A gear lever outside a gearbox moves a shift fork inside it by means of this part. It slides in two 16 mm bores, which run from 134 to 157 mm on each side of the gearbox's middle. All positions are along its axis from that middle, to the right, with third gear engaged. The fork, 10 mm thick with a 16.2 mm eye, sits from 34 to 44. The lever pushes an 8 mm cross pin at -370. A spring-loaded 6 mm ball presses on it at -148 and must hold first, reverse, third and second gear and the neutrals between. From third, first lies 60 mm to the left, reverse 30 mm to the left and second 30 mm to the right. A hand can push with 240 N. It is oily inside and dusty outside; 300 a year.

The bores settle the diameter: 15.92 mm, which leaves 0.08 mm of play. Bright S355 bar is turned and ground, and it can be welded to the fork.

In first gear the right end moves 60 mm inward and must still be held, so the rail ends at 201 mm; it then reaches 141, 7 mm into its bore. On the left it ends 12 mm beyond the pin. That makes it 583 mm long.

Four gears and three neutrals need seven notches, 15 mm apart, from -88 to -178. They are grooves turned all round, 1.5 mm deep with 45 degree flanks, so the ball finds them at any angle of the rail and no milling is needed. The pin's hole is reamed to 7.97 mm for a press fit. Chamfers of 1 mm lead the ends into the bores.

The model, in FreeCAD:

```python
"""Speed rail. A notch for first, reverse, third and second, and for the neutrals between them."""

import FreeCAD as App
import Part
from FreeCAD import Vector

SHIFT = 30
CASE_HALF = 134
CASE_WALL = 6
GEAR_SET = 2 * SHIFT
RAIL_D = 16
RAIL_PLAY = 0.08
RAIL_PIN_HOLE = 7.97
GEAR_PIVOT = (-385, 485)
SPEED_PIN_X = GEAR_PIVOT[0] + GEAR_SET - 1.5 * SHIFT


def turned(*profile):
    """Revolves a profile of (diameter, z) about Z."""
    points = [Vector(d / 2, 0, z) for d, z in profile]
    face = Part.Face(Part.makePolygon(points + points[:1]))
    return face.revolve(Vector(0, 0, 0), Vector(0, 0, 1), 360)


DETENT_X = CASE_WALL + 8
start = SPEED_PIN_X - 12
end = CASE_HALF + GEAR_SET + 7
pin = SPEED_PIN_X
notches = [GEAR_SET - CASE_HALF - DETENT_X - k * SHIFT / 2 for k in range(7)]

d = RAIL_D - RAIL_PLAY
part = turned((0, start), (d - 2, start), (d, start + 1), (d, end - 1), (d - 2, end), (0, end))
for z in notches:
    part = part.cut(turned((d + 1, z - 3), (d - 3, z - 1), (d - 3, z + 1), (d + 1, z + 3)))
part = part.cut(Part.makeCylinder(RAIL_PIN_HOLE / 2, 2 * RAIL_D, Vector(-RAIL_D, 0, pin), Vector(1, 0, 0)))

result = part
Part.show(result)
```
